- The edge over which surface water and litter spill into a catch net. It lifts out by hand with the net.
- Datum: the top of the float on which it rests, a ring from 290 to 320 mm across. Both its edges are rounded to 6 mm, so it is flat only from 302 to 308 mm. The float's diameter varies slightly.
- The float's bore narrows to about 279 mm, 30 mm below the datum.
- Outside the float there is free depth to 32 mm below the datum.
- Net: a cone with a webbing hem, 15 mm wide and 2 mm thick, held by a 9 mm worm-drive band. It must not pull off when full, and is changed at the dock.
- Handle: 6 mm wire with M6 ends, 153 mm to each side of the axis; its span may be 1.5 mm out. Washers of 12 and 14 mm go under its nuts.
- Load: 200 N, shared by the two handle ends.
- Sun, salt and oil; 400 a year.

Litter hangs up on sharp edges, so the crest is broad and rounded, 19 mm above the float, and slopes inward to a collar with a 251 mm opening.

The section is a 3 mm shell of HDPE, thicker at the collar and open below. A ring rib at radius 152.5 mm stands in the middle of the float's flat top, so the float's exact size does not matter. Twelve thin gussets lead the rim on with 2.5 mm of play.

Shell, rib and gussets all draw straight up and down. Injection moulding therefore needs only a plain two-part die, which is what makes a mould bearable at 400 a year. The groove for the net's hem would need slides, so I turn it afterwards: 15 mm high, down to a radius of 128 mm. Below it stays a bead nearly 2 mm proud, and the load hangs on that and not on the band's friction.

At the handle the plastic is 8 mm thick. The slots are 6.6 × 8 mm, long side radial, to take up the wire's scatter, with wells underneath for the nuts.

The part in build123d (millimetres):

```python
"""Rim."""

import functools
from build123d import *

UP = (Align.CENTER, Align.CENTER, Align.MIN)
CLEAR = {4: 4.5, 6: 6.6, 8: 9, 10: 11, 12: 13.5}  # clearance holes
RIM_WALL = 3
CREST_Z = 19
RIM = [(171, -16), (170, CREST_Z, 9), (147, CREST_Z, 6), (126, -13, 8), (125.6, -32), (129.8, -32), (130.4, -13.8, 5), (148.7, CREST_Z - RIM_WALL, 3), (167.1, CREST_Z - RIM_WALL, 6), (168, -16)]
RIM_RIB_R, RIM_RIB_T, WELL_D = 152.5, 1.5, 16  # a ring rib stands on the float's top, whatever its girth, and shuts the way past the net; the handle's nuts lie in wells
RIM_GUSSET = [(137.5, 0), (162.5, 0), (162.5, -6), (167, -14), (169, -14), (169, CREST_Z - 6), (165, CREST_Z - 2), (148, CREST_Z - 2)]  # they lead the rim on, with 2.5 of play
RIM_GUSSETS, GUSSET_T, GUSSET_DRAFT = 12, 1.4, 0.6
HANDLE_D = 6
HANDLE_Y = 153
BOSS_D, BOSS_Z, RIB_FILLET = 12, 11, 0.5
HANDLE_SLOT = 8  # slots under the washers take a handle whose span is up to 2 off the rim's
HEM_R = 128
HEM_T = 2
HEM_W = 15
HEM_Z = -29
BAG_TOP = HEM_Z + HEM_W


def outline(corners, plane=Plane.XZ):
    with BuildSketch(plane) as sketch:
        Polygon(*[c[:2] for c in corners], align=None)
        for c in corners:
            if len(c) > 2:
                fillet(sketch.vertices().sort_by_distance((*c[:2], 0))[0], c[2])
    return sketch.sketch


def turned(corners):
    with BuildPart() as part:
        revolve(outline(corners), Axis.Z)
    return part.part


def sharp_edges(part, hollow):
    """Its inside corners, or else its outside ones."""
    corners, faces = [], [(face, face.edges()) for face in part.faces()]
    for edge in part.edges():
        point = edge @ 0.5
        normals = [face.normal_at(point) for face, edges in faces if any(map(edge.is_same, edges))]
        if len(normals) == 2 and normals[0].dot(normals[1]) < 0.99 and part.is_inside(point + (normals[0] - normals[1]).normalized() * 0.2) == hollow:
            corners.append(edge)
    return corners


def rib_ring(r):
    """A round rib of that mean radius, which hangs from the rim's crest."""
    foot, root, top = RIM_RIB_T / 2, RIM_RIB_T / 2 + 0.2, CREST_Z - 2
    return turned([(r - foot, 0), (r + foot, 0), (r + root, top), (r - root, top)])


@functools.cache
def rim_moulding():
    nuts, low, well = [(0, -HANDLE_Y), (0, HANDLE_Y)], min(z for _, z in RIM_GUSSET), (WELL_D + RIM_RIB_T) / 2
    with BuildPart() as rim:
        with BuildSketch(Plane.XY.offset(low)):  # gussets, which centre it
            with PolarLocations(HANDLE_Y, RIM_GUSSETS, 180 / RIM_GUSSETS):
                Rectangle(2 * CREST_Z, GUSSET_T)
        extrude(amount=CREST_Z - low, taper=-GUSSET_DRAFT)
        add(rib_ring(RIM_RIB_R))
        with Locations(*nuts):
            Cylinder(well, CREST_Z, align=UP, mode=Mode.SUBTRACT)
            add(rib_ring(well))
        revolve(outline(RIM_GUSSET), Axis.Z, mode=Mode.INTERSECT)
        revolve(outline(RIM), Axis.Z)
        with Locations(*[(x, y, BOSS_Z) for x, y in nuts]):
            Cone(BOSS_D / 2, BOSS_D / 2 + 0.2, CREST_Z - BOSS_Z - 2, align=UP)
        with BuildSketch(Plane.XY.offset(BOSS_Z)):
            with Locations(*nuts):
                SlotOverall(HANDLE_SLOT, CLEAR[HANDLE_D], rotation=90)
        extrude(amount=CREST_Z - BOSS_Z, mode=Mode.SUBTRACT)
        fillet(sharp_edges(rim.part, hollow=True), RIB_FILLET)
    return rim.part


def cut_section(corners):
    """What a lathe takes away."""
    revolve(outline(corners), Axis.Z, mode=Mode.SUBTRACT)


with BuildPart() as rim:
    add(rim_moulding())
    cut_section([(HEM_R, HEM_Z), (HEM_R + 2 * HEM_T, HEM_Z), (HEM_R + 2 * HEM_T, BAG_TOP), (HEM_R, BAG_TOP)])  # groove of the net's hem

result = rim.part
```
